We need a cover that keeps mop water and dust out of a trolley's electronics bay, and that a technician can take off with one key to reach the battery.

Measure from the middle of the bay, down from the plane of the frame's screw faces. The bay is a carrier 346 wide and 374 long. Its own end walls close front and rear and reach 79.5 down, with a sponge seal along all its edges that should be squeezed to 2.5 mm. The cover fixes to two rails, 30 wide and centred at x ±190, by M5 threads at y -172, -8 and 172. Nothing may hang lower than 90, to keep clear of the floor. Expect knocks from thresholds. Quantity: 400 a year.

The carrier brings its own end walls, so the cover can be a plain hat section, open at both ends: one laser-cut blank with four folds and no corners to weld. 1.2 mm steel takes knocks, and powder coat keeps the mop water off it.

Inside it is 351 wide and 82 deep, which is the carrier plus 2.5 mm of squeezed seal at the sides and below. Overall it hangs 83.2 down, within the 90. At 376 long it overlaps the end walls by 1 mm each.

The flanges are 26 wide and reach 202.7 from the middle, just inside the rails' outer edge, so they don't stick out. Their outer corners are rounded. Four folds add up their errors across the width, so the M5 screws get 6.6 mm holes. All six screws are alike and come out with one key.

CAD program (CadQuery, mm):

```python
"""Belly cover. z runs up from its underside; the plane of the frame's screw faces is at z = 83.2."""

import cadquery as cq

SIDES = (-1, 1)
CLEAR = {3: 3.4, 4: 4.5, 5: 5.5, 6: 6.6, 8: 9}  # clearance holes, ISO 273
DECK_Z = 220
DECK_T = 2.5
UNDER = DECK_Z - DECK_T
TUBE = 30
POST_X = 190
FRAME_Z = UNDER - TUBE
CROSS_Y = (236, 400, 580)
RIVET_NUT_RIM = 1
BAY_Y, CHASSIS_W, CHASSIS_L, CHASSIS_T, BULKHEAD_H = (CROSS_Y[0] + CROSS_Y[2]) / 2, 346, 374, 2, 77.5
BAY_TOP = FRAME_Z - RIVET_NUT_RIM
BAY_Z = BAY_TOP - CHASSIS_T  # everything in the bay hangs from this face
THIN = 1.2  # the cover's sheet
SEAL_FITTED = 2.5
BELLY_W, BELLY_L, BELLY_FLANGE = CHASSIS_W + 2 * (SEAL_FITTED + THIN), CHASSIS_L + 2, 26
BELLY_Z = BAY_Z - BULKHEAD_H - SEAL_FITTED - THIN
BELLY_SCREWS = [(s * POST_X, y) for s in SIDES for y in CROSS_Y]

wall, top, tip = BELLY_W / 2, BAY_TOP - BELLY_Z, BELLY_W / 2 + BELLY_FLANGE


def at_bend(edge):
    return abs(edge.Center().x) < tip - 1


def inside(edge):
    """Whether the edge is on the inside of its bend, away from the cover's top and underside."""
    return THIN / 2 < edge.Center().z < top - THIN / 2


cover = (
    cq.Workplane("XZ")
    .polyline([
        (-tip, top - THIN), (-wall, top - THIN), (-wall, 0),
        (wall, 0), (wall, top - THIN), (tip, top - THIN),
        (tip, top), (wall - THIN, top), (wall - THIN, THIN),
        (THIN - wall, THIN), (THIN - wall, top), (-tip, top),
    ])
    .close()
    .extrude(BELLY_L / 2, both=True)
)

# folded square with an inside radius of the sheet's thickness
cover = cover.edges("|Y").filter(lambda e: at_bend(e) and inside(e)).fillet(THIN)
cover = cover.edges("|Y").filter(lambda e: at_bend(e) and not inside(e)).fillet(2 * THIN)

cover = cover.edges("|Z").edges("<X or >X").fillet(4)
cover = (
    cover.faces(">Z")
    .workplane(origin=(0, 0, top))
    .pushPoints([(x, y - BAY_Y) for x, y in BELLY_SCREWS])
    .hole(CLEAR[6])  # M5, with room for the bends' scatter
)

result = cover
```
